Eight equal bars carry the lower half of a progressive stamping die, so that scrap can fall between them onto shaker trays 80 mm high; with ten dies a year, that makes eighty bars. Each runs front to back between a base plate 760 mm deep and a die shoe 660 mm deep, where the scrap openings leave it at least 75 mm of width, and it may be up to 128 mm high if the strip is still to meet the feeder. M12 screws reach 23 mm into it, from above at 268 and 305 mm either side of its middle and from below at 220 mm, and the hardest-worked bar may take 490 kN over 500 mm of its length, 40 times a minute, among oil and falling scrap.

Trays 80 mm high must fit between the bars, and all eight bars must share the load. Each is S235, milled and then ground top and bottom to 100 mm together with its set, because a taller bar would take more than its share. That height leaves 20 mm above the trays and stays within the 128 mm allowed.

A width of 50 mm fits between the scrap openings. With 1 mm chamfers along the edges, the worst pressure is 490,000 N / (48 x 500 mm²) = 20 MPa, which mild steel carries easily. The length of 660 mm supports the shoe from front to rear.

Four M12 threads in the top and two in the underside are 26 mm deep, 3 mm more than the screws reach. The sides are painted against rust. The ground faces and the threads stay bare, since paint would upset the common height.

The model, in FreeCAD:

```python
"""Parallel."""

import FreeCAD as App
import Part
from FreeCAD import Vector

EDGE = 1
PARALLEL_W, PARALLEL_H = 50, 100
SHOE_W = 660
THREAD = {4: 0.7, 6: 1, 8: 1.25, 10: 1.5, 12: 1.75, 16: 2, 24: 3}
TAP_DEPTH = 26


def rows(xs, *ys):
    """Places at each x, at each y on both sides of the bar's middle."""
    return [(x, side * y) for x in xs for y in ys for side in ((-1, 1) if y else (1,))]


PARALLEL_TOP, PARALLEL_FOOT = rows([0], 268, 305), rows([0], 220)


def tapped(body, mouths, out, d, depth):
    """Blind threads, drilled three pitches deeper; out points out of the metal."""
    for mouth in mouths:
        drill = Part.makeCylinder((d - THREAD[d]) / 2, depth + 3 * THREAD[d], mouth, -out)
        thread = Part.makeCylinder(d / 2, depth, mouth, -out)
        body = body.cut(drill.fuse(thread))
    return body


def slab(length, width, thickness):
    plate = Part.makeBox(length, width, thickness, Vector(-length / 2, -width / 2, 0))
    return plate.makeChamfer(EDGE, [e for e in plate.Edges if e.BoundBox.ZLength < 0.01])


bar = slab(PARALLEL_W, SHOE_W, PARALLEL_H)
bar = tapped(bar, [Vector(x, y, PARALLEL_H) for x, y in PARALLEL_TOP], Vector(0, 0, 1), 12, TAP_DEPTH)
bar = tapped(bar, [Vector(x, y, 0) for x, y in PARALLEL_FOOT], Vector(0, 0, -1), 12, TAP_DEPTH)

result = bar
Part.show(result)
```
